- Plain bearing at either end of the hub on which a wheelchair's leg rest swings.
- Post inside: 34 mm diameter, fixed and upright.
- Hub: 40 mm outside, with a 36.2 mm seat 8 mm deep from its end face (the datum).
- Fixed shoulder, at least 38 mm across: 2 mm beyond the hub's end face. The part must keep hub and shoulder apart with hardly any play.
- Load: a 120 kg user on the footplate, 262 mm from the post, puts 4.6 kN sideways on each end of the hub, and 1.2 kN down on the lower shoulder.
- Motion: 197 degrees by hand, a few times a day, unlubricated.
- Rain and grit.
- 20,000 a year.

There is just over 1 mm between post and seat, so this is a thin sleeve with a flange. The sleeve reaches 7 mm into the seat. The heavy load comes while the hub stands still: 4,600 N on 34 × 7 mm is 19 MPa, which acetal bears, and it slides dry and hardly swells in rain.

The flange is 1.9 mm thick, which leaves 0.1 mm to the shoulder, and 39 mm across, so it stays inside the hub's edge. The lower one carries the 1.2 kN where the hub's end face lies over the shoulder, from 36.2 to 38 mm across: on 105 mm² that is 11 MPa, which acetal bears too.

The outside is 0.08 mm larger than its seat, for a press fit, with a lead-in at the end. The bore is 34.25 mm, so that the pressed sleeve still turns on the post. On a ring this thin a moulding would scatter by more than those fits. The bushes are therefore turned from acetal tube, even at 20,000 a year.

The model, in FreeCAD:

```python
"""Swing bush."""

import FreeCAD as App
import Part
from FreeCAD import Vector

PRESS = 0.08
HEAD_D = 40
POST_D = 34
SWING_BUSH_D, SWING_BUSH_L, SWING_FLANGE = 36.2, 8, 1.9


def half_section(corners):
    """(radius, height) corners, to be revolved about Z."""
    points = [Vector(r, 0, z) for r, z in corners]
    return Part.Face(Part.makePolygon(points + points[:1]))


SWING_BUSH_BORE = POST_D + 0.25

bore, seat, low = SWING_BUSH_BORE / 2, (SWING_BUSH_D + PRESS) / 2, 1 - SWING_BUSH_L
bush = half_section([(bore, low), (seat - 0.3, low), (seat, low + 1), (seat, 0), (HEAD_D / 2 - 0.5, 0), (HEAD_D / 2 - 0.5, SWING_FLANGE), (bore, SWING_FLANGE)]).revolve(Vector(0, 0, 0), Vector(0, 0, 1), 360)

result = bush
Part.show(result)
```
